- The hook that a drone arm's lock pulls against, once for each of four arms: 120,000 a year.
- It sits on the flat side of the frame's cast neck. Datum: the neck's end at x 0, its side face at y 0.
- The neck offers 50 mm of length behind x 0. Its wall is 5.4 mm thick at x −29 and thickens toward the rear; the arm's cables slide along its inside.
- A 9 mm steel roller, its centre near x −12, y 10, bears on the hook and pulls toward +x with 1 kN. It is an eccentric, clamped between the link's cheeks once it is set, so it does not turn; its hexagon, 10 mm across flats, fills 4.5 mm beside one cheek.
- The roller comes in from above and must not ride out when shut.
- The link's cheeks pass on both sides, 35 mm apart; its web passes at y 21.
- Wear from daily locking; rain and dust.

The hook has the same section over its whole width, so it is extruded in 6061-T6 and sawn off at 24 mm, which leaves 5.5 mm to each cheek of the link, and 1 mm to the roller's hexagon. Only two countersunk holes are drilled. A separate catch can be replaced when worn, without touching the frame.

The roller bears on an upright face at x −7.6. A small lip above it reaches back to x −9.5 and keeps the roller down. The hook is 7.1 mm thick at its foot: 1,000 N acting 4.3 mm higher makes 4.3 N m, or 21 MPa over 24 mm of width. The 4 mm plate just behind it is the weakest place: 1,000 N acting 7.8 mm above its middle, less the toe's 280 N at 8.5 mm, makes 5.4 N m, or 85 MPa, and the pull itself adds 10 MPa. 6061-T6 yields at about 240 MPa.

The 4 mm plate runs back to x −46. This puts the M4 screws at x −29 and −40, far from the toe about which the pull tips the hook, so the rear one sees only about 160 N of tension from it. The screws must be M4 × 8, which grip 4 mm of the neck's wall; M4 × 10 would stick out 0.6 mm among the cables.

The model, in OpenSCAD:

```openscad
// Lock catch.

$fn = 96;

CLEAR_4 = 4.5;  // ISO 273 clearance hole
CATCH_SCREWS = [-29, -40];

CATCH = [[-46, 0], [-0.5, 0], [-0.5, 7], [-6.5, 15.8], [-9.5, 15.8], [-9.5, 15.2], [-7.6, 13.3], [-7.6, 5.5], [-9, 4], [-46, 4]];
CATCH_W = 24;

// Countersunk hole, from its mouth at z = 0 up to depth.
module countersunk_hole(d, depth, countersink) {
    r = d / 2;
    rotate_extrude()
        polygon([
            [0, -1],
            [countersink / 2, -1],
            [countersink / 2, 0],
            [r, countersink / 2 - r],
            [r, depth],
            [0, depth]
        ]);
}

module lock_catch_holes() {
    for (x = CATCH_SCREWS)
        translate([x, 4, 0])
            rotate([90, 0, 0])
                countersunk_hole(CLEAR_4, 5, countersink = 9);
}

difference() {
    linear_extrude(CATCH_W, center = true)
        polygon(CATCH);
    lock_catch_holes();
}
```
